A 35 mm stepper with a free-ended lead screw must be carried beside a guide beam and kept parallel to its rail within about 0.15°, under a stall thrust of 85 N; 1,200 are needed a year. From the screw axis and the motor's face, with x toward the beam and z up, the motor has M3 threads on a 26 mm square and a 22 mm pilot; the beam's side is at x 18.5, and its underside has a groove 6.05 mm wide and 1.2 mm deep across it to x 37, with its floor at z -3.8, its centre line 3 mm in front of the motor's face and M3 screws coming down at x 22.5 and 33. A cover lies against x -18 and z 21 with M3 screws at z ±7, a push-in buffer with a 3 mm hole and 4 mm stem belongs on the front at z 15.5, and screw tips pass below at z -17.

The beam's groove decides the form: a 6 mm plate with a tail that fits it. With 0.05 mm of play over 18.5 mm, the tail can turn only 0.15°, so the groove aligns the motor and the screws only clamp. Milled 6061 gives the flat faces and the exact thickness that this needs.

At 85 N the tail bends most at the beam's side. With 18.5 mm of lever and a section 12.2 mm high and 6 mm thick, that is about 21 MPa. The two beam screws have threads right through the tail's height.

The plate's lower edge is at z -16, 1 mm above the passing screw tips. The cover's two threads are in the left edge. The pilot bore, the motor's holes, the buffer's hole and the outline come from the motor's side, and a jig holds the part for tapping its edges.

The part in CadQuery (millimetres):

```python
"""Motor mount."""

import cadquery as cq

PITCH = {2: 0.4, 2.5: 0.45, 3: 0.5}
CLEARANCE = {2: 2.4, 2.5: 2.9, 3: 3.4}
LEAD_IN = 0.3
PLATE = 6
CORNER = 1.5
NEMA14_HOLES = 26
PILOT_HOLE = 22.2
BUFFER_HOLE = 3
BEAM_AT = cq.Vector(73, 0, 80.5)  # on the beam's top, under the rail's middle
BEAM_X = (-15.5, 5)
BEAM_T = 6.5
BEAM_UNDER = BEAM_AT.z - BEAM_T
GROOVE_H = 1.2
GROOVE_Z = BEAM_UNDER + GROOVE_H
REACH_MOTOR_AT = cq.Vector(41, -1.5, 79)
MOUNT_X, MOUNT_DROP, MOUNT_R = (-18, 16.3), 16, 2.2
COVER_AT = cq.Vector(21.5, 0, 101.5)
COVER_T = 1.5
REACH_BUFFER_Z = REACH_MOTOR_AT.z + 15.5

BEAM_HOLES_X, MOUNT_Y = (63.5, 74), REACH_MOTOR_AT.y - PLATE / 2
SCREW_D = 3
COVER_SCREW_LENGTH = 6


# The reach motor's plate, with a tail that is screwed into the groove under the beam
(left, right), top, seat, end = MOUNT_X, COVER_AT.z - COVER_T - REACH_MOTOR_AT.z, GROOVE_Z - REACH_MOTOR_AT.z, BEAM_AT.x + BEAM_X[1] - REACH_MOTOR_AT.x
middle = MOUNT_Y - REACH_MOTOR_AT.y


def corner(x, z):
    return cq.selectors.NearestToPointSelector((x, -PLATE / 2, z))


mount = (
    cq.Workplane("XZ")
    .polyline([(left, -MOUNT_DROP), (end, -MOUNT_DROP), (end, seat), (right, seat), (right, top), (left, top)])
    .close()
    .extrude(PLATE)
)
mount = mount.edges("|Y").edges(corner(right, seat)).fillet(MOUNT_R)
mount = mount.edges("|Y").edges(corner(end, -MOUNT_DROP)).chamfer(CORNER)
mount = mount.edges("|Y").edges(corner(right, top)).chamfer(CORNER)
mount = mount.edges("|Y").edges(corner(left, top)).chamfer(2)

# NEMA 14 pilot
mount = mount.copyWorkplane(cq.Workplane("XZ")).circle(PILOT_HOLE / 2).cutThruAll()
mount = mount.faces(">Y").edges(cq.selectors.RadiusNthSelector(-1)).chamfer(LEAD_IN)

mount = (
    mount.copyWorkplane(cq.Workplane("XZ"))
    .rarray(NEMA14_HOLES, NEMA14_HOLES, 2, 2)
    .circle(CLEARANCE[SCREW_D] / 2)
    .cutThruAll()
)

mount = (
    mount.copyWorkplane(cq.Workplane("XY", origin=(0, middle, seat)))
    .pushPoints([(x - REACH_MOTOR_AT.x, 0) for x in BEAM_HOLES_X])
    .hole(SCREW_D)
)

# Threads two pitches longer than the screws need, over three pitches more of tap drill
pitch = PITCH[SCREW_D]
depth = COVER_SCREW_LENGTH - COVER_T + 2 * pitch
for d, deep in ((SCREW_D, depth), (SCREW_D - pitch, depth + 3 * pitch)):
    mount = (
        mount.copyWorkplane(cq.Workplane("YZ", origin=(left, middle, 0)))
        .pushPoints([(0, -7), (0, 7)])
        .circle(d / 2)
        .cutBlind(deep)
    )

mount = (
    mount.copyWorkplane(cq.Workplane("XZ"))
    .pushPoints([(0, REACH_BUFFER_Z - REACH_MOTOR_AT.z)])
    .circle(BUFFER_HOLE / 2)
    .cutThruAll()
)

result = mount
```
